A 13 kg glue carriage runs along the front of this 1,450 mm member of a travelling bridge on a 20 mm rail, 1,328 mm long with M5 screws every 60 mm, its seat 13 mm behind the pulley axis; a 45 mm wide saddle leaves forwards and a 20 mm belt returns 21.3 to 25 mm behind. Brass wear strips, 4 x 1 mm, are glued flush into the front face along both edges of the saddle's slot. Blocks under each end hold it by M6 screws 682 and 703 mm from mid-length, 22 mm behind the axis, and 5 mm pins at 692.5 mm, 22 behind and 17 ahead. End housings take M5 screws 18 mm behind, 45 apart, and 3 mm dowels 17 ahead, 53.5 apart; M3 sensor screws, 11 mm apart, enter below, 17 ahead, at -635, -560 and +635; a cable tray needs M4 threads at the back, 22 mm above mid-height, at ±630, ±330 and +30; 120 a year.

The member travels, so it must be light, yet it spans 1,364 mm between its inner screws. I extrude it in 6063-T6, 60 mm high and 56 deep, with a back about 17 mm thick behind the rail. Its second moment is about 5.5 x 10⁵ mm⁴, so 128 N at mid-span bends it 0.18 mm.

The slot for the saddle opens to the front. It costs stiffness in twist, but a closed tube would have to carry rail and belt outside. The belt returns through a 30 x 6.5 mm tunnel in the back.

A milled groove, 20.05 mm wide, keeps the rail straight. The pin holes are reamed to 5.05 mm, an easy fit, so the beam drops over its pins and comes off again. Threads and reamed holes are made in jigs, and the whole is anodised black.

The model, in CadQuery:

```python
"""Beam, drawn lying on its back.

x runs to the right from mid-length, seen from the machine's front; y is up in the machine, from mid-height;
z is forwards, from the pulley axis. So UP here is the machine's front, and BACK its top.
"""

import cadquery as cq

BOTH = (-1, 1)
PITCH = {3: 0.5, 4: 0.7, 5: 0.8, 6: 1, 8: 1.25, 16: 2}
PIN_EASY = 5.05
PROFILE_W, PROFILE_BOTTOM, PROFILE_TOP, PROFILE_WALL = 60, -30, 26, 3
RAIL_SEAT, LIP_IN, LIP_UNDER = -13, 23.5, 12
RAIL_GROOVE, RAIL_SHOULDER = 20.05, 2  # milled seat that holds a rail straight
LOW_ROW, HIGH_ROW = -22, 17  # rows of holes in the underside
END_SCREW, END_DOWEL, DOWEL_HOLE = (22.5, -18), (26.75, 17), 2.97
TUNNEL = [(-15, -26.5), (15, -26.5), (15, -20), (-15, -20)]  # for the returning belt
STRIP_W, STRIP_T = 4, 1
SIDE_GROOVES, GROOVE_W, GROOVE_DEEP = (-18, 20.2), 3.6, 2
BUFFER_H = 10
RAIL_PITCH = 60
Y_SPAN = 1520
SENSOR_HOLES = 11
FLAG_L = 170
X_OVERRUN = 30
RISER_IN = 90
BEAM_L, X_RAIL_L = 1450, 1328
BEAM_SCREWS = [57, 78]  # inward from the middles of the two guides that the bridge travels on, Y_SPAN apart
BEAM_PINS = [(sum(BEAM_SCREWS) / 2, row) for row in (LOW_ROW, HIGH_ROW)]
TRAY_SCREWS = [-630, -330, 30, 330, 630]
TRAY_ROW = 22
PLATE_W = 160
X_TRAVEL = Y_SPAN - 2 * (RISER_IN + BUFFER_H) - PLATE_W  # from buffer to buffer
X_LIMIT = (X_TRAVEL + FLAG_L) / 2 - X_OVERRUN
X_SENSORS = [-X_LIMIT, -560, X_LIMIT]  # limit, home, limit


def holes(body, face, points, d, depth):
    return body.copyWorkplane(face).pushPoints(points).hole(d, depth)


def taps(body, face, points, m, depth):
    """Blind threads, drilled three pitches deeper."""
    pitch = PITCH[m]
    body = holes(body, face, points, m, depth)
    return holes(body, face, points, m - pitch, depth + 3 * pitch)


def rail_holes(length):
    count = int((length - 14) // RAIL_PITCH) + 1
    return [((k - (count - 1) / 2) * RAIL_PITCH, 0) for k in range(count)]


def sensor_holes(places):
    return [x + s * SENSOR_HOLES / 2 for x in places for s in BOTH]


def module_section():
    """Extrusion with two grooves in each side."""
    out, wall = PROFILE_W / 2, PROFILE_W / 2 - PROFILE_WALL
    grooves = [p for z in SIDE_GROOVES for p in [(out, z), (out - GROOVE_DEEP, z + 0.5), (out - GROOVE_DEEP, z + GROOVE_W - 0.5), (out, z + GROOVE_W)]]
    half = [(out, PROFILE_BOTTOM), *grooves, (out, PROFILE_TOP), (LIP_IN + STRIP_W, PROFILE_TOP), (LIP_IN + STRIP_W, PROFILE_TOP - STRIP_T),
            (LIP_IN, PROFILE_TOP - STRIP_T), (LIP_IN, LIP_UNDER), (wall, LIP_UNDER - 3), (wall, RAIL_SEAT + RAIL_SHOULDER),
            (RAIL_GROOVE / 2, RAIL_SEAT + RAIL_SHOULDER), (RAIL_GROOVE / 2, RAIL_SEAT)]
    return half + [(-y, z) for y, z in reversed(half)]


def module_profile(length, rail_length):
    body = (
        cq.Workplane("YZ")
        .polyline(module_section()).close()
        .polyline(TUNNEL).close()
        .extrude(length / 2, both=True)
    )
    seat = cq.Workplane("XY", origin=(0, 0, RAIL_SEAT))
    body = holes(body, seat, rail_holes(rail_length), 5, 8)
    for end in BOTH:
        face = cq.Workplane(cq.Plane(origin=(end * length / 2, 0, 0), xDir=(0, end, 0), normal=(end, 0, 0)))
        body = taps(body, face, [(s * END_SCREW[0], END_SCREW[1]) for s in BOTH], 5, 12)
        body = holes(body, face, [(s * END_DOWEL[0], END_DOWEL[1]) for s in BOTH], DOWEL_HOLE, 8)
    return body


underside = cq.Workplane("XZ", origin=(0, -PROFILE_W / 2, 0))
rear = cq.Workplane(cq.Plane(origin=(0, 0, PROFILE_BOTTOM), xDir=(1, 0, 0), normal=(0, 0, -1)))  # its local y points down

part = module_profile(BEAM_L, X_RAIL_L)
part = taps(part, underside, [(s * (Y_SPAN / 2 - x), LOW_ROW) for x in BEAM_SCREWS for s in BOTH], 6, 10)
part = holes(part, underside, [(s * (Y_SPAN / 2 - x), row) for x, row in BEAM_PINS for s in BOTH], PIN_EASY, 8)
part = holes(part, underside, [(x, HIGH_ROW) for x in sensor_holes(X_SENSORS)], 3, 8)
part = taps(part, rear, [(x, -TRAY_ROW) for x in TRAY_SCREWS], 4, 8)

result = part
```
